This part closes the greased gear case behind a robot's forearm and carries three 10 kg servo motors side by side, their axes in a row at 0, −136 and −272 mm from the main shaft's axis. Each motor has a 110 mm pilot, four M8 screws on a 130 mm circle and a pinion or coupling under 60 mm that must come out with it; on the inner face, the main axis needs a 50 × 65 × 7 mm bearing that slides in and a 48 × 62 × 7 mm seal, and a 24 mm stud at −86 mm in the row carries an idler with 2.3 kN at 14 mm from the face. The case's face is 194 × 444 mm, with eight M8 threads 85 mm either side of the row, at 62, −68, −202 and −335 mm along it, a round 8 mm dowel at (−85, 20) and a diamond pin at (85, −290); 150 a year.

All seats lie square to two parallel faces, so a flat plate does the job. I laser-cut it from ground 6061-T6, 192 × 441 mm, just inside the case's face, and mill the seats from both sides. A casting would need a pattern and the same milling.

The main axis sets the thickness. Bearing (7 mm), seal (7.5 mm) and motor pilot (4 mm) stand behind one another, and 1.5 mm must remain between seal and pilot: 20 mm in all. The 60 mm shaft holes let each motor out with its pinion or coupling.

The idler's stud sits 14 mm deep. At 2.3 kN the pressure at the edge of its seat is about 70 MPa, which the alloy bears.

A reamed hole fits the round dowel, and a blind one the diamond pin, so gears and motors line up without the two pins fighting over their distance.

CAD program (OpenSCAD, mm):

```openscad
// Gear case lid.

$fn = 192;
eps = 0.01;

LEAD_IN = 0.5;
G7 = 0.03;
CLEAR_M8 = 9;
DRILL_POINT = 118;
DIAMOND_D = 8;
DIAMOND_HEAD = 10;
DIAMOND_TAPER = 3.2;

// 61810, sealed ball bearing
BEARING_OUTSIDE = 65;
BEARING_WIDTH = 7;

MOTOR_PILOT = 110;
MOTOR_BOLT_CIRCLE = 130;
MOTOR_BOLT = 8;

// Teeth of the gears
GEAR_MODULE = 2;
WRIST_PINION = 24;
WRIST_GEAR = 60;
SMALL_IDLER = 26;
LARGE_IDLER = 68;

function centres(gear, mate) = GEAR_MODULE * (gear + mate) / 2;
function grid(us, vs) = [for (u = us, v = vs) [u, v]];

SMALL_IDLER_Z = -centres(WRIST_GEAR, SMALL_IDLER);
LARGE_IDLER_Z = SMALL_IDLER_Z - centres(SMALL_IDLER, LARGE_IDLER);
MOTOR_ZS = [
    0,
    SMALL_IDLER_Z - centres(SMALL_IDLER, WRIST_PINION),
    LARGE_IDLER_Z - centres(LARGE_IDLER, WRIST_PINION)
];  // the motors of axes 6, 5 and 4
STUD_SEAT = 24;
STUD_DEPTH = 14;
LID_T = 20;
LID_SCREWS = grid([-85, 85], [-335, -202, -68, 62]);
LID_DOWELS = [[-85, 20], [85, -290]];
MOTOR_SPOTS = grid([0], MOTOR_ZS);

// The cutters go down from z = 0.

// A seat with a lead-in.
module bored(diameter, depth) {
    r = diameter / 2;
    rotate_extrude()
        polygon([
            [0, eps], [r + LEAD_IN, eps], [r + LEAD_IN, 0],
            [r, -LEAD_IN], [r, -depth], [0, -depth]
        ]);
}

module reamed(diameter, depth) {
    r = diameter / 2;
    floor_z = -depth - 3;
    rotate_extrude()
        polygon([
            [0, eps], [r, eps], [r, floor_z],
            [0, floor_z - r / tan(DRILL_POINT / 2)]
        ]);
}

module through(diameter) {
    translate([0, 0, -eps])
        cylinder(d = diameter, h = LID_T + 2 * eps);
}

module oblong(x0, x1, y0, y1, radius) {
    translate([x0 + radius, y0 + radius])
        offset(r = radius)
            square([x1 - x0 - 2 * radius, y1 - y0 - 2 * radius]);
}

difference() {
    linear_extrude(LID_T)
        oblong(-95, 97, -357, 84, 22);

    for (spot = MOTOR_SPOTS)
        translate(spot) {
            // motor pilots: the seat is larger by what a milled bore of that size scatters
            rotate([180, 0, 0])
                bored(MOTOR_PILOT + 0.1, 4);

            // shaft holes: each motor comes out with its pinion or coupling
            through(60);

            // motor screws
            for (k = [0:3])
                rotate(45 + 90 * k)
                    translate([MOTOR_BOLT_CIRCLE / 2, 0])
                        through(MOTOR_BOLT);
        }

    // bearing seat
    translate([0, 0, LID_T])
        bored(BEARING_OUTSIDE + G7, BEARING_WIDTH);

    // seal seat
    translate([0, 0, LID_T - BEARING_WIDTH])
        bored(62, 7.5);

    // stud seat
    translate([0, SMALL_IDLER_Z, LID_T])
        bored(STUD_SEAT, STUD_DEPTH);

    // dowel hole
    translate(LID_DOWELS[0])
        through(8);

    // clocking hole
    translate([LID_DOWELS[1][0], LID_DOWELS[1][1], LID_T])
        reamed(DIAMOND_D, DIAMOND_HEAD - DIAMOND_TAPER + 0.2);

    // screw holes
    for (spot = LID_SCREWS)
        translate(spot)
            through(CLEAR_M8);
}
```
